- Job: close the front of a 6 bar air cylinder, and guide and seal its rod.
- Datum: the front face of the cylinder block, on the bore axis.
- Seat in the block: 32.5 mm across and 1.2 deep, then 31 mm across down to 6.8 deep.
- Rod: 7.95 mm across, ground, sliding 24 mm at about 180 mm/s.
- Piston: its front stops 7.5 mm behind the datum in normal use, and may need up to 1.95 mm more.
- Two plates, 0.1 mm ahead of the datum, overlap the seat above and below. They are fitted after the cover.
- O-rings in stock: 28.5 x 1.5 and 7.5 x 1.5.
- Quantity: 300 a year, greased once.

Air pushes this cover forward with 0.6 × π/4 × (31² − 7.95²) = 423 N. The plates already stand in its way, so it needs no thread or retaining ring, only a flange to place it.

I turn it from C360 brass, which gives the rod a good sliding bore without a separate bush. Spigot, flange, rod bore and both grooves come from one chucking, so they run true to each other.

- Length is 5.5 mm, which leaves the piston 2 mm beyond its normal stop.
- The spigot is 30.9 mm and the flange 32.4 x 1.2 mm, each with 0.1 mm of play.
- The rod bore is 8 mm, 0.05 over the rod.
- The outer groove is 28.6 mm across and squeezes its ring by 20%. The inner one, 10.4 mm, squeezes the rod's ring by 18%.
- Chamfers of 0.3 mm ease the entry.

CAD program (FreeCAD, mm):

```python
"""Cylinder cover. Origin on its inner face, 5.5 mm behind the block's front face; z points forward, out of the cylinder."""

import FreeCAD as App
import Part
from FreeCAD import Vector

LEAD = 0.3
COVER_BORE = 31
FLANGE_D, FLANGE_T = 32.5, 1.2
ROD_BORE = 8
ROD_GROOVE_D, GROOVE_W = 10.4, 2.1
COVER_L, COVER_PLAY, COVER_GROOVE_D = 5.5, 0.1, 28.6
COVER_SEAL_Z, ROD_SEAL_Z = 2.1, 2.2


def groove(r, floor_d, z, width):
    """Corners of an O-ring groove in a face of radius r, with z rising."""
    return [(r, z - width / 2), (floor_d / 2, z - width / 2), (floor_d / 2, z + width / 2), (r, z + width / 2)]


bore, spigot, flange = ROD_BORE / 2, (COVER_BORE - COVER_PLAY) / 2, (FLANGE_D - COVER_PLAY) / 2
profile = [
    (bore + LEAD, 0), (spigot - LEAD, 0), (spigot, LEAD),
    *groove(spigot, COVER_GROOVE_D, COVER_SEAL_Z, GROOVE_W),
    (spigot, COVER_L - FLANGE_T), (flange, COVER_L - FLANGE_T), (flange, COVER_L - LEAD), (flange - LEAD, COVER_L),
    (bore + LEAD, COVER_L), (bore, COVER_L - LEAD),
    *reversed(groove(bore, ROD_GROOVE_D, ROD_SEAL_Z, GROOVE_W)), (bore, LEAD),
]
points = [Vector(r, 0, z) for r, z in profile]
face = Part.Face(Part.makePolygon(points + points[:1]))
cover = face.revolve(Vector(0, 0, 0), Vector(0, 0, 1), 360)

result = cover
Part.show(result)
```
